A servo motor is clamped to the 4 mm aluminium floor of a belt housing, and slides there to tension the belt. This piece lies on the inside of the floor, under the heads of the motor's screws, and pulls the motor along. All sizes are from the motor's axis.

- Motor screws: four M4 on a 45 mm circle, at the corners of a square.
- A pulley 25 mm across is already on the shaft when this piece goes on.
- The tensioning screw is M3. It comes through the housing wall on the side away from the belt's other pulley, 3 mm above the floor, and pulls with 50 N.
- Pocket walls: 30 mm away on the tensioning side, 26 mm on the two sides next to it.
- The belt's edge runs 10 mm above the floor; screw heads 2.2 mm high must stay below it.
- 500 a year.

The piece spreads the clamping force over slotted aluminium and holds a small thread in its edge. Mild steel does both. The outline and holes are laser-cut, then the edge hole is drilled and tapped in a jig.

Thickness is set from two sides. An M3 thread in the edge needs metal round it: 6 mm leaves 1.5 mm above and below, and puts the thread 3 mm above the floor, in line with the tensioning screw. With the heads on top it comes to 8.2 mm, so the belt passes 1.8 mm above.

The plate is 44 mm square, which leaves 8 mm to the wall on the tensioning side and 4 mm on the two next to it. The 27 mm bore passes over the fitted pulley. The tapped hole runs from the edge into that bore, which gives 8.5 mm of thread, ample for 50 N. Zinc plating keeps rust out of the belt space.

CAD program (OpenSCAD, mm):

```openscad
// Motor plate. Under the heads of the motor's four screws; the jack screw draws it, and the motor with it, toward -X.

$fn = 96;
eps = 0.01;

CLEAR_4 = 4.5;
MOUTH = 0.3;                        // chamfer at tapped and reamed holes
MOTOR_PLATE_W = 44;
MOTOR_PLATE_T = 6;
MOTOR_PLATE_R = 4;
MOTOR_PLATE_BORE = 27;
MOTOR_PCD = 45;
MOTOR_BOLT = MOTOR_PCD / 2 * sqrt(0.5);
MOTOR_HOLES = [for (i = [1, -1], j = [1, -1]) [i * MOTOR_BOLT, j * MOTOR_BOLT]];

// A flat-bottomed or through bore with a lead-in, down from z = 0.
module bored(d, depth, chamfer_size) {
    rotate_extrude()
        polygon([
            [0, eps],
            [d / 2 + chamfer_size, eps],
            [d / 2 + chamfer_size, 0],
            [d / 2, -chamfer_size],
            [d / 2, -depth],
            [0, -depth]
        ]);
}

difference() {
    linear_extrude(MOTOR_PLATE_T)
        difference() {
            offset(r = MOTOR_PLATE_R)
                square(MOTOR_PLATE_W - 2 * MOTOR_PLATE_R, center = true);
            circle(d = MOTOR_PLATE_BORE);
            for (p = MOTOR_HOLES)
                translate(p) circle(d = CLEAR_4);
        }
    translate([-MOTOR_PLATE_W / 2, 0, MOTOR_PLATE_T / 2])
        rotate([0, -90, 0])
            bored(3, MOTOR_PLATE_W / 2, MOUTH);
}
```
